A vacuum pump hangs from its instrument and is cooled from below by a bought fan. This part carries the fan and guides its air up to the pump's cooling slots and fins.

Datum: the pump's vertical axis, with Z = 0 at the underside of its two feet.

- Feet: M8 threads facing down at Y = ±62.5 mm. The part must come off from below with the fan in place.
- Room: below Z = 0, within 145 x 145 mm and 83 mm deep.
- Fan: 92 x 92 x 25 mm, 84 g, centred, blowing up. Four 4.3 mm holes at 82.5 mm spacing, 88 mm opening, 37 mm hub. Leave 25 mm above it for leads and air. Keep fingers off the blades.
- Cable bush: facing -X at Y = 35, Z = -8.8 mm. It snaps into an 8 mm hole with horizontal flats 7.3 mm apart, in a wall up to 1.7 mm.
- Loads: the 6.1 kg pump stands on this part in storage; 5 g knocks while hanging.
- Room air up to 35 °C.
- 2,000 a year.

An open-topped box can hold the fan, duct its air and support the stored pump. I fold it from one laser-cut sheet of 1.52 mm DC01, which needs no dedicated tooling, and powder coat it against rust.

The inside is 94 mm square, 1 mm clear of the fan on each side. A depth of 54.8 mm leaves 28 mm above the fan. The walls stop 0.5 mm below the feet, so only the two tabs seat.

The tabs turn outward, so a key reaches their screws from below, clear of the fan. Each is 32 mm wide and takes 30 N in storage, 14.7 mm from the wall's middle: 30 x 14.7 / (32 x 1.52² / 6) = 36 MPa. DC01 yields at 140 MPa or more.

Four rings of 4.5 mm slots keep fingers out and open about 32 of the fan's 50 cm². The solid centre, 39.5 mm across, lies under the 37 mm hub.

The fan's holes end 2 mm from the bends, so they are drilled after folding, which would distort them.

The model, in build123d:

```python
"""Fan bracket. Here Z = 0 is the underside of its floor; the pump's feet stand at Z = 54.8."""

import math
from build123d import *

JOINT = 118  # the pump's body joint, above the ground it is stored on; BOTTOM counts from this joint
FLATS = 145
BOTTOM = -61
FOOT_Y = 62.5
SHEET, BEND_R, BRACKET, BRACKET_Z, FLOOR_BEND = 1.52, 1.5, 94, 2.2, 89
BRACKET_H = JOINT + BOTTOM - BRACKET_Z
SIDE_WALL, END_WALL, WALL_FOOT, WALL_TOP, WALL_R = 102, 93, 4, BRACKET_H - 0.5, 3
TAB, TAB_END, TAB_R, RELIEF = 32, 71, 12, 2
GRILLE, GRILLE_WIDE = (22, 28.5, 35, 41), 4.5
BUSH_Y = 35
BUSH_H = 46
BUSH_HOLE = 8
BUSH_FLATS = 7.3
FAN_PITCH = 82.5


def polar(r, angle):
    return r * math.cos(math.radians(angle)), r * math.sin(math.radians(angle))


def wall(angle, z, r=FLATS / 2, aside=0):
    """An upright plane at distance r from the pump's axis, looking outward."""
    return Plane(Vector(*polar(r, angle), z) + polar(aside, angle + 90), polar(1, angle + 90), polar(1, angle))


def grille():
    with BuildSketch() as slots:
        for r in GRILLE:
            web = math.degrees(4.5 / r)
            with PolarLocations(0, 4):
                SlotArc(Edge.make_circle(r, start_angle=web, end_angle=90 - web), GRILLE_WIDE)
    return slots.sketch


def bush_hole(room=0):  # its flats keep the cable from twisting
    with BuildSketch() as hole:
        Circle(BUSH_HOLE / 2 + room)
        Rectangle(2 * BUSH_HOLE, BUSH_FLATS + 2 * room, mode=Mode.INTERSECT)
    return hole.sketch


inside, outer_r = BRACKET / 2, BEND_R + SHEET
with BuildPart() as bracket:
    with BuildSketch(Plane.XZ, Plane.YZ):
        RectangleRounded(BRACKET + 2 * SHEET, BRACKET, outer_r, align=(Align.CENTER, Align.MIN))
        offset(amount=-SHEET, mode=Mode.SUBTRACT)
        Rectangle(2 * BRACKET, 2 * WALL_FOOT, mode=Mode.INTERSECT)
    extrude(amount=FLOOR_BEND / 2, both=True)
    for start, wide in ((0, SIDE_WALL), (90, END_WALL)):
        with BuildSketch(*[wall(start + turn, WALL_FOOT, inside) for turn in (0, 180)]):
            Rectangle(wide, WALL_TOP - WALL_FOOT, align=(Align.CENTER, Align.MIN))
            fillet(vertices().group_by(Axis.Y)[-1], WALL_R)
        extrude(amount=SHEET)
    with Locations((0, 0, BRACKET_H)):
        Box(TAB + 2 * RELIEF, 2 * BRACKET, 2 * (outer_r + RELIEF), mode=Mode.SUBTRACT)
    with BuildPart() as tab:
        with BuildSketch(Plane.YZ), Locations((inside, BRACKET_H)):
            RectangleRounded(BRACKET, BRACKET, outer_r, align=(Align.MIN, Align.MAX))
            offset(amount=-SHEET, mode=Mode.SUBTRACT)
            Rectangle(TAB_END - inside, outer_r + RELIEF, align=(Align.MIN, Align.MAX), mode=Mode.INTERSECT)
        extrude(amount=TAB / 2, both=True)
        fillet(tab.edges().filter_by(Axis.Z).group_by(Axis.Y)[-1], TAB_R)
        mirror(about=Plane.XZ)
    extrude(grille(), SHEET, mode=Mode.SUBTRACT)
    with GridLocations(FAN_PITCH, FAN_PITCH, 2, 2):
        Hole(2.25, SHEET)
    with GridLocations(0, 2 * FOOT_Y, 1, 2):
        Hole(4.5)
    extrude(wall(180, BUSH_H, inside, -BUSH_Y) * bush_hole(), SHEET, mode=Mode.SUBTRACT)

result = bracket.part
```
